Please design the barrier that stands between neighbouring phases of a 415 V switch. Terminals are 45 wide at 65 pitch, leaving 20 mm of air, and their tips stand 50 mm above the deck's top. Cable lugs and bolts add to them, so the barrier should reach well past the tips, but no more than 145 above the deck.

Datum: the deck's top and the terminals' mid-plane. The deck has a rail from 8 in front of that plane to 23.5 behind it. Its groove is 7.2 wide for the lowest 0.6 and narrows to a 2.7 slit at 3.5 high; the slit runs on to 9.5 high. These widths are at the rail's front end; mould draft adds 0.55 to them by its rear end. In front, a cover carries the groove on to 20.5, with the slit 0.8 a side wider from 4.5 up. The barrier slides in along the rail, must stay put under cable knocks, and must pull out forward by hand without tools. It must not feed a flame. 64,000 a year.

An insulating blade with its own catches suits PC V0: tough, flame retardant and able to bend. It is injection moulded flat, parted in its middle plane.

The blade is 2.5 thick for the 2.7 slit, 90 deep and 120 high, so it ends 70 above the terminal tips. Its foot is a dovetail 7 wide that fills the groove and stops it lifting out.

Two pairs of sprung latches clasp the rail's ends, with catches at 8.1 in front and 23.6 behind, 0.1 clear at each. Each latch is 10 long, 1.5 wide and 1.7 thick. Its barb stands 0.8 proud of the blade and must give 0.7 in the slit: 1.5 x 1.7 x 0.7/10² = 1.8% strain, which PC takes repeatedly. The front catches are square. The rear ones slope, so a firm forward pull frees the barrier.

The latches of a pair lie one above the other, with gaps of 0.8 and their barbs on opposite faces, because a single latch would not surely hold. At the rail's rear end the slit is 3.25 wide, so a barb there laps the rail by 0.43, and by only 2.5 + 0.8 - 3.25 = 0.05 when the blade leans on the far wall; a cable knock could then start the barrier forward. With a pair, whichever way the blade leans, one barb laps by 0.43 or more.

CAD program (FreeCAD, mm):

```python
"""Phase barrier. Lies flat: x toward the front of the switch, y from the deck's top. The deck's rail is clasped between two pairs of barbs; the rear pair is ramped, so a pull frees it forward."""

import FreeCAD as App
import Part
from FreeCAD import Vector

CENTRE_HEIGHT = 200  # from the switch's centre line to the barrier's tip; DECK_TOP and BARRIER_KNEES start from that line too
SIDES = (1, -1)
DECK_TOP = 80
DECK_SEAM = 8
RAIL_BACK = -23.5
BARRIER_THICK, BARRIER_FRONT, BARRIER_NECK, BARRIER_BACK = 2.5, 49.5, 16, -40.5
BARRIER_KNEES = (102.5, 133)
DOVETAIL, DOVETAIL_HIGH = 7, 3.5
EJECTOR_MARKS = {11: [*((x, y) for x in (40.5, -32.5) for y in (58, 84.5, 111)), (3.5, 111)], 7: [(24.5, 38.5), (7, 14), (-32.5, 31.5)]}  # by diameter
LATCH_Y, LATCH_WIDE, LATCH_THICK, LATCH_LONG, LATCH_SLOT, BARB, BARB_LONG = (4.8, 7.1), 1.5, 1.7, 10, 0.8, 0.8, 3  # the first: lower edges of a pair


def prism(corners, along):
    return Part.Face(Part.makePolygon(corners + corners[:1])).extrude(along)


half, top = BARRIER_THICK / 2, CENTRE_HEIGHT - DECK_TOP
low, high = (y - DECK_TOP for y in BARRIER_KNEES)

outline = [(BARRIER_BACK, 0), (BARRIER_NECK, 0), (BARRIER_NECK, low), (BARRIER_FRONT, high), (BARRIER_FRONT, top), (BARRIER_BACK, top)]
barrier = prism([Vector(x, y, -half) for x, y in outline], Vector(0, 0, BARRIER_THICK))
# all upright edges but the two at the foot
barrier = barrier.makeFillet(2, [e for e in barrier.Edges if e.BoundBox.ZLength > half and e.CenterOfMass.y > 1])

foot = [(DOVETAIL / 2, 0), (DOVETAIL / 2, 0.6), (half, DOVETAIL_HIGH)]
foot += [(-z, y) for z, y in foot[::-1]]
barrier = barrier.fuse(prism([Vector(BARRIER_BACK, y, z) for z, y in foot], Vector(BARRIER_NECK - BARRIER_BACK, 0, 0))).removeSplitter()

for s, ledge in ((1, DECK_SEAM + 0.1), (-1, RAIL_BACK - 0.1)):  # sprung latches, in pairs with barbs on opposite faces
    root, tip = ledge - s * LATCH_LONG, ledge + s * BARB_LONG
    slot_end = tip + s * LATCH_SLOT
    slot = Part.makeBox(abs(slot_end - root), LATCH_Y[1] + LATCH_WIDE - LATCH_Y[0] + 2 * LATCH_SLOT, BARRIER_THICK,
                        Vector(min(root, slot_end), LATCH_Y[0] - LATCH_SLOT, -half))
    barb = [(half, ledge), (half + BARB, ledge + min(s, 0) * BARB), (half + BARB, ledge + s * (BARB + 0.3)), (half - 0.2, tip)]
    latch = [(-half, root), (half, root), *barb, (half - LATCH_THICK, tip), (half - LATCH_THICK, root + 2 * s)]
    pair = [prism([Vector(x, y, side * z) for z, x in latch], Vector(0, LATCH_WIDE, 0)) for side, y in zip(SIDES, LATCH_Y)]
    barrier = barrier.cut(slot).fuse(pair).removeSplitter()

marks = [
    Part.makeCylinder(diameter / 2, 0.1, Vector(x, y, s * half), Vector(0, 0, -s))
    for s in SIDES
    for diameter, places in EJECTOR_MARKS.items()
    for x, y in places
]
barrier = barrier.cut(marks).removeSplitter()

result = barrier
Part.show(result)
```
